Each side of a robot's forked wrist is closed by one of these: the left side holds gears in splashing oil, the right a loop of cable. Seen from the tilt axis, x forward, the joint face is a flat rim 18 mm wide inside a band round three arcs, of 132 mm radius about (0, 0) and 36 mm about (−330, ±50), with M6 threads at (113, ±48), (44, ±115), (−54, ±116.5), (−150, ±103), (−246, ±88.5) and (−349, ±69). Gears of 81, 73 and 47 mm tip radius at x = 0, −150 and −266 mm, with their axle, stand up to 27 mm out of that face, and the cable 24 mm. On the left, sixteen M10 screw heads also stand 10 mm out, as far as 110 mm from the tilt axis, and an 8 mm gauge hole, 123 mm above that axis, runs through the rim to the open air, so the cover must seal it. Suitcases brush past outside. At two a robot, 1,200 are needed a year.

One shape serves both sides, because the rim and its screws are symmetrical about the x axis. That gives 1,200 castings from one pattern, in aluminium A356 to keep the wrist light.

The cover is 36 mm high with a 6 mm roof, which leaves 3 mm over the gears' axle. Its side wall is about 17 mm thick, nearly the width of the rim, for the first 12 mm, and about 8 mm above that. Only the twelve M6 screws need more there, and each has a boss inside the wall: their heads sit in 12 mm counterbores, 24 mm deep, so that nothing stands out to catch a bag. Under each head 12 mm of metal remain, and the screws stay short. The outer edge is rounded to 16 mm for the same reason. But the counterbores cut into that rounding, and unbroken would leave sharp lips of about 32° on its outside, which can snag a bag or cut a hand: so their mouths are rounded to 0.5 mm, which takes about 1.3 mm off the tip of each lip. A wall of 17 mm all the way up would add about 0.47 kg a cover, and hold nothing better.

Sand casting over one core asks for draft, 1.2° outside and 2° inside. The core is widest just above the rim, so its box parts there and draws off both ways. The joint face has 4 mm of allowance and is milled flat, so that a film of sealant holds the oil.

The part in build123d (millimetres):

```python
"""Wrist cover."""

import math
from functools import cache
from typing import NamedTuple
from build123d import *

WAYS = {"+X": (1, 0, 0), "-X": (-1, 0, 0), "+Y": (0, 1, 0), "-Y": (0, -1, 0), "+Z": (0, 0, 1), "-Z": (0, 0, -1)}
PITCH = {3: 0.5, 4: 0.7, 6: 1, 8: 1.25, 10: 1.5, 12: 1.75, 16: 2, 24: 3}
CLEARANCE = {3: 3.4, 4: 4.5, 6: 6.6, 8: 9, 10: 11, 12: 13.5, 16: 17.5, 24: 25}
HEAD = {3: (5.5, 2.5), 4: (7, 3), 6: (10, 5), 8: (13, 6), 10: (16, 8), 12: (18, 10), 16: (24, 14)}  # ISO 4762: head, key


def facing(way, x=0, y=0, z=0):
    """The face through a point that looks that way."""
    return Plane((x, y, z), x_dir=(0, 1, 0) if "X" in way else (1, 0, 0), z_dir=WAYS[way])


def polar(radius, angle, about=(0, 0)):
    return about[0] + radius * math.cos(math.radians(angle)), about[1] + radius * math.sin(math.radians(angle))


class Bolts(NamedTuple):
    """A set of screws. The joint face looks toward the heads, which bear grip above it."""
    face: Plane
    points: list
    size: int
    length: float
    grip: float

    @property
    def thread(self):
        return self.length - self.grip + 2 * PITCH[self.size]

    @property
    def drilled(self):
        return self.thread + 2 * PITCH[self.size]

    def on(self, face):
        return self._replace(face=face)


class Flat(NamedTuple):
    """A face that is milled right across."""
    floor: Plane
    long: float
    wide: float
    deep: float


class Land(NamedTuple):
    """A face that is milled within an outline of circles."""
    floor: Plane
    edge: list
    deep: float


STOCK = 4  # machining allowance on castings
SKIM = STOCK + 2  # depth of a cut that takes it off
LEAD = 1  # lead-in chamfers
COVER_HIGH = 36
COVER_WALL, MOUTH_ROUND = 8, 0.5  # side wall above the rim; radius that takes the sharp lips off the counterbores
FORK_HEAD = 132
FORK_RIM = 18
FORK_OUTLINE = [(0, 0, FORK_HEAD), (-330, 50, 36), (-330, -50, 36)]
RIM_LINE = FORK_HEAD - FORK_RIM / 2
WRIST_COVER_BOLTS = Bolts(Plane.XY, [(x, s * z) for x, z in (polar(RIM_LINE, 23), polar(RIM_LINE, 69), (-54, 116.5), (-150, 103), (-246, 88.5), (-349, 69)) for s in (1, -1)], 6, 25, 12)


def outline(circles, inset=0):
    """The band round circles (x, y, r) that are listed anticlockwise."""
    circles = [(Vector(x, y), r - inset) for x, y, r in circles]
    leaves = [math.degrees(math.atan2((b - a).Y, (b - a).X) - math.acos((p - q) / (b - a).length)) for (a, p), (b, q) in zip(circles, circles[1:] + circles[:1])]
    edges = []
    for k, (centre, r) in enumerate(circles):
        sweep, (after, s) = (leaves[k] - leaves[k - 1]) % 360, circles[(k + 1) % len(circles)]
        arc = [centre + Vector(polar(r, leaves[k - 1] + sweep * f)) for f in (0, 0.5, 1)]
        edges += [Edge.make_three_point_arc(*arc), Edge.make_line(arc[-1], after + Vector(polar(s, leaves[k])))]
    return Wire(edges)


def slab(face, circles, levels, mode=Mode.ADD):
    """A pad with that outline, through levels (height, inset) that give its draft."""
    if all(inset == levels[0][1] for _, inset in levels):
        add(Solid.extrude(face.offset(levels[0][0]) * Face(outline(circles, levels[0][1])), face.z_dir * (levels[-1][0] - levels[0][0])), mode=mode)
    else:
        add(Solid.make_loft([face.offset(z) * outline(circles, inset) for z, inset in levels], ruled=True), mode=mode)


def cushion(face, circles, high, draft, radius, inset=0, mode=Mode.ADD):
    """A drafted pad whose top edge is rounded."""
    with BuildPart() as pad:
        extrude(Face(outline(circles, inset)), high, dir=(0, 0, 1), taper=draft)
        fillet(pad.edges().group_by(Axis.Z)[-1], radius)
    add(face * pad.part, mode=mode)


def broken(points):
    """An outline in which each point that has a third number is chamfered by it."""
    out = []
    for before, point, after in zip(points[-1:] + points, points, points[1:] + points[:1]):
        at = Vector(point[:2])
        out += [tuple(at + (Vector(p[:2]) - at).normalized() * point[2])[:2] for p in (before, after)] if len(point) > 2 else [point]
    return out


def spun(points, rounds=False):
    """The solid of revolution about Z of points (r, z); a third number is a chamfer, or with rounds a radius."""
    half = Face(Wire.make_polygon([(p[0], 0, p[1]) for p in (points if rounds else broken(points))]))
    for r, z, radius in [p for p in points if rounds and len(p) > 2]:
        half = half.fillet_2d(radius, [half.vertices().sort_by_distance((r, 0, z))[0]])
    return Solid.revolve(half, 360, Axis.Z)


def holes(face, points, profile):
    hole = spun(profile)
    return [face * Pos(x, y) * hole for x, y in points]


def remove(*tools):
    add([tool for group in tools for tool in group], mode=Mode.SUBTRACT)


def clear(b, sunk=0):
    """Clearance holes through the grip, counterbored over the heads if they are sunk."""
    r, head = CLEARANCE[b.size] / 2, HEAD[b.size][0] / 2 + 1 if sunk else 0
    top = [(r, b.grip), (head, b.grip), (head, b.grip + sunk), (0, b.grip + sunk)] if sunk else [(r, b.grip), (0, b.grip)]
    remove(holes(b.face, b.points, [(0, 0), (r, 0), *top]))


def swept(cut):
    if isinstance(cut, Land):
        return cut.floor * Solid.extrude(Face(outline(cut.edge, -1)), (0, 0, cut.deep))
    if isinstance(cut, Flat):
        return cut.floor * Pos(-cut.long / 2, -cut.wide / 2) * Solid.make_box(cut.long, cut.wide, cut.deep)
    r, pin = cut.d / 2, cut.boss / 2
    mouth = [(r, cut.deep - LEAD), (r + LEAD, cut.deep)] if cut.fit and not pin else [(r, cut.deep)]
    return cut.floor * spun([(pin, 0), (r, 0), *mouth, (pin, cut.deep)])


def machine(cuts):
    remove(map(swept, cuts))


@cache
def wrist_cover_skin():
    with BuildPart() as part:
        cushion(facing("+Z", z=-STOCK), FORK_OUTLINE, COVER_HIGH + STOCK, 1.2, 16)
    return part.part


@cache
def wrist_cover_core():
    """Wide above the rim, but for a boss at each screw; it narrows both ways from the rim's top, where its box parts"""
    rim_top = WRIST_COVER_BOLTS.grip
    with BuildPart() as part:
        cushion(facing("+Z", z=rim_top), FORK_OUTLINE, COVER_HIGH - 6 - rim_top, 2, 8, COVER_WALL)
        remove(holes(Plane.XY, WRIST_COVER_BOLTS.points, [(0, 0), (8.6, 0), (9.8, COVER_HIGH), (0, COVER_HIGH)]))  # 3 mm round the counterbores
        slab(Plane.XY, FORK_OUTLINE, [(-STOCK - 25, FORK_RIM + 0.5), (rim_top, FORK_RIM - 1)])
    return part.part


WRIST_COVER_CUTS = [Flat(facing("-Z", -118), 520, 280, SKIM)]

with BuildPart() as part:
    add(wrist_cover_skin())
    add(wrist_cover_core(), mode=Mode.SUBTRACT)
    machine(WRIST_COVER_CUTS)
    clear(WRIST_COVER_BOLTS, sunk=COVER_HIGH - WRIST_COVER_BOLTS.grip)
    # the counterbores' mouths are the only edges that lie wholly within the outer rounding, above the room
    mouths = part.edges().filter_by(lambda edge: COVER_HIGH - 11 < edge.bounding_box().min.Z < COVER_HIGH - 1 and edge.bounding_box().max.Z > COVER_HIGH - 5)
    fillet(mouths, MOUTH_ROUND)

result = part.part
```
